In each terminal of a circuit breaker a cage surrounds a copper strap. A screw through the cage's front bears on the strap and draws the cage forward, clamping the cable behind the strap. Depths are from the strap's front face, in mm.

- Strap: 9.6 wide, 2 thick.
- Screw: M6, tightened to 3.5 N·m, clamping with about 2.9 kN. Thread runs from the strap to 15.5 in front; the head starts at 16.5.
- Cable: copper, 2.5 to 35 mm², up to 8 across. Open 10 behind the strap.
- Pocket: 14.8 wide, from 5.2 inward to 4.9 outward of the screw's axis, with its floor 16 behind the strap's front face. From 3 outward of the axis it is 6.5 deeper, 12.3 wide.
- The case's cable mouth is 10.5 wide and reaches from 2 to 12 behind the strap's front face. No cable may slip in behind a raised cage.
- The pocket keeps the cage from turning.
- −30 to 70 °C, plus the terminal's own heat.
- 600,000 a year.

The thread decides how this cage is made. Two laps of folded 2.1 mm strip would give 4.2 mm of M6 thread; a sintered cage can have a 5.4 mm roof. It is pressed along the cable's direction, so window and outline come from the die, then tapped and hardened. Zinc flake protects it, as the pores would spoil electroplating.

The tapped hole leaves only 1.75 mm of roof on each side, and the screw's 2.9 kN bends it there. Depth makes up for that: a 3 mm roof would see (5.4 / 3)² = 3.2 times the stress.

The window is 10.2 mm wide, which clears the strap by 0.3 mm a side, and opens 10 mm behind it. The side walls are 2.1 mm thick and the floor 4 mm.

An apron, 11 mm wide and 1.5 mm thick, hangs 6 mm behind the floor at the cable's end. Together with the floor's 4 mm it covers the 10 mm mouth when the cage is fully raised.

CAD program (build123d, mm):

```python
"""Cage, fully open. The screw's axis is z, pointing to the front; the strap's front face lies at z = 34, and the cable enters from +y."""

from build123d import *

PLAY = 0.2
MOUTH_W = 10.5
STRAP_T = 2
STRAP_Z = 33
STRAP_BACK, STRAP_FACE = STRAP_Z - STRAP_T / 2, STRAP_Z + STRAP_T / 2
CAGE_FLOOR = 4
CAGE_L = 9.5
CAGE_W = 14.4
CAGE_OPEN = 10
APRON_L = 6
APRON_T = 1.5
CAGE_ROOF = (STRAP_FACE + PLAY, STRAP_FACE + PLAY + 5.4)
SHELF = STRAP_BACK - CAGE_OPEN - CAGE_FLOOR


def span(size, middle=0):
    return middle - size / 2, middle + size / 2


def oblong(a, b, *radius):
    return [(a[0], b[0], *radius), (a[1], b[0], *radius), (a[1], b[1], *radius), (a[0], b[1], *radius)]


CAGE = oblong(span(CAGE_W), (SHELF, CAGE_ROOF[1]), 1.5)
CAGE_WINDOW = oblong(span(CAGE_OPEN + PLAY), (STRAP_BACK - CAGE_OPEN, CAGE_ROOF[0]), 0.6)
APRON = oblong(span(MOUTH_W + 0.5), (SHELF - APRON_L, SHELF + 2), 1)


def level(z):
    return Plane.XY.offset(z)


def across(y):
    return Plane.XZ.offset(-y)


def outline(plane, points):
    with BuildSketch(plane) as sketch:
        Polygon(*[tuple(p)[:2] for p in points], align=None)
        for a, b, radius in (p for p in points if len(p) == 3):
            fillet(sketch.vertices().sort_by_distance((a, b, 0))[0], radius)
    return sketch.sketch


with BuildPart() as cage:
    extrude(outline(Plane.XZ, CAGE) - outline(Plane.XZ, CAGE_WINDOW), CAGE_L / 2, both=True)
    extrude(outline(across(CAGE_L / 2), APRON), APRON_T, dir=(0, -1, 0))  # closes the mouth behind the rising floor
    with Locations(level(CAGE_ROOF[1])):
        Hole(3, CAGE_ROOF[1] - STRAP_Z)

result = cage.part
```
